Customers bolt their tools to the last piece of our robot, and this is that piece.

The tool face is zero, with depths behind it. The face follows ISO 9409-1-125: eleven M10 threads and one 10 mm pin hole on a 125 circle, and a centring bore of 80. At 15 behind it lies the output face of the last reducer, 144 across, with twelve M8 threads on the same 125 circle, midway between yours. Oil stands behind that face, inside an O-ring of 90, and must stay there with no tool fitted. The reducer's fixed case begins at 20.

A zero gauge's pin looks at your back at radius 94, 125° anticlockwise from the pin hole as seen from the tool's side; it needs a 90° notch. The drive twists with up to 1,960 Nm, and a tool tilts with up to 3,060 Nm. Tools change often. 2,000 a year.

Worn threads would end this part's life, so it is quenched and tempered 42CrMo4, turned from bar and then drilled.

Both screw circles have the same diameter. Their holes lie 16.3 apart, and a 14 mm counterbore beside an M10 thread leaves about 4 mm of metal. The M8 heads are sunk 8.5, just below the face, so a tool can lie flat over them.

Twelve M8 screws at about 24 kN each hold 12 x 24 x 0.15 x 62.5 = 2,700 Nm by friction, against 1,960. Tilting adds about 8 kN to a screw.

The disc is 198 across and 18 thick. A recess 144 wide and 3 deep fits over the reducer's output and centres the flange, and leaves 2 mm to the fixed case. The centring bore is 8 deep and blind: the 7 mm floor under it closes the oil room. The M10 threads run right through 15 mm, outside the O-ring. The gauge's notch is cut in the back, near the rim.

The part in OpenSCAD (millimetres):

```openscad
/* Tool flange. */

$fn = 96;
FN_TURNED = 360;  // for the large turned faces
eps = 0.5;

NOTCH_DEPTH = 1.5;

FLANGE_T = 18;
FLANGE_D = 198;
FLANGE_EDGE = 1;
GROOVE_D = 196;
GROOVE_Z = [-10, -8];

CARRIER_D = 144;  // the recess that sits on the reducer's carrier
CARRIER_Z = -15;
LEAD = 0.8;       // the chamfer at a bore's mouth

PILOT_D = 80;
PILOT_DEPTH = 8;

PCD = 125;        // ISO 9409-1-125
HOLE_COUNT = 12;
TOOL_D = 10;      // eleven threads and one reamed pin hole
SCREW_D = 9;
SINK_D = 14;
SINK_DEPTH = 8.5;

A6_GAUGE_R = 94;
A6_GAUGE_ANGLE = 125;
A6_NOTCH_LENGTH = 12;


module ring(pcd, count, start = 0) {
    for (k = [0 : count - 1])
        rotate(start + 360 * k / count)
            translate([pcd / 2, 0, 0])
                children();
}

// A stepped disc with a rim groove and the carrier's recess below.
module tool_flange() {
    r = FLANGE_D / 2;
    recess = CARRIER_D / 2;
    rotate_extrude($fn = FN_TURNED)
        polygon([
            [recess + LEAD, -FLANGE_T],
            [r - FLANGE_EDGE, -FLANGE_T],
            [r, -FLANGE_T + FLANGE_EDGE],
            [r, GROOVE_Z[0]],
            [GROOVE_D / 2, GROOVE_Z[0]],
            [GROOVE_D / 2, GROOVE_Z[1]],
            [r, GROOVE_Z[1]],
            [r, -FLANGE_EDGE],
            [r - FLANGE_EDGE, 0],
            [0, 0],
            [0, CARRIER_Z],
            [recess, CARRIER_Z],
            [recess, -FLANGE_T + LEAD]
        ]);
}

// Its floor closes the wrist's oil room.
module tool_pilot() {
    r = PILOT_D / 2;
    rotate_extrude($fn = FN_TURNED)
        polygon([
            [0, -PILOT_DEPTH],
            [r, -PILOT_DEPTH],
            [r, -LEAD],
            [r + LEAD + eps, eps],
            [0, eps]
        ]);
}

module through_hole(d) {
    translate([0, 0, CARRIER_Z - eps])
        cylinder(h = -CARRIER_Z + 2 * eps, d = d);
}

module flange_hole() {
    through_hole(SCREW_D);
    translate([0, 0, -SINK_DEPTH])
        cylinder(h = SINK_DEPTH + eps, d = SINK_D);
}

// A 90 degree vee in the back face, pointing outward, with conical ends.
module a6_notch() {
    rotate(A6_GAUGE_ANGLE)
        hull()
            for (x = [-1, 1] * A6_NOTCH_LENGTH / 2)
                translate([A6_GAUGE_R + x, 0, -FLANGE_T - eps])
                    cylinder(h = NOTCH_DEPTH + eps, r1 = NOTCH_DEPTH + eps, r2 = 0);
}


difference() {
    tool_flange();
    tool_pilot();
    ring(PCD, HOLE_COUNT) through_hole(TOOL_D);
    ring(PCD, HOLE_COUNT, 15) flange_hole();
    a6_notch();
}
```
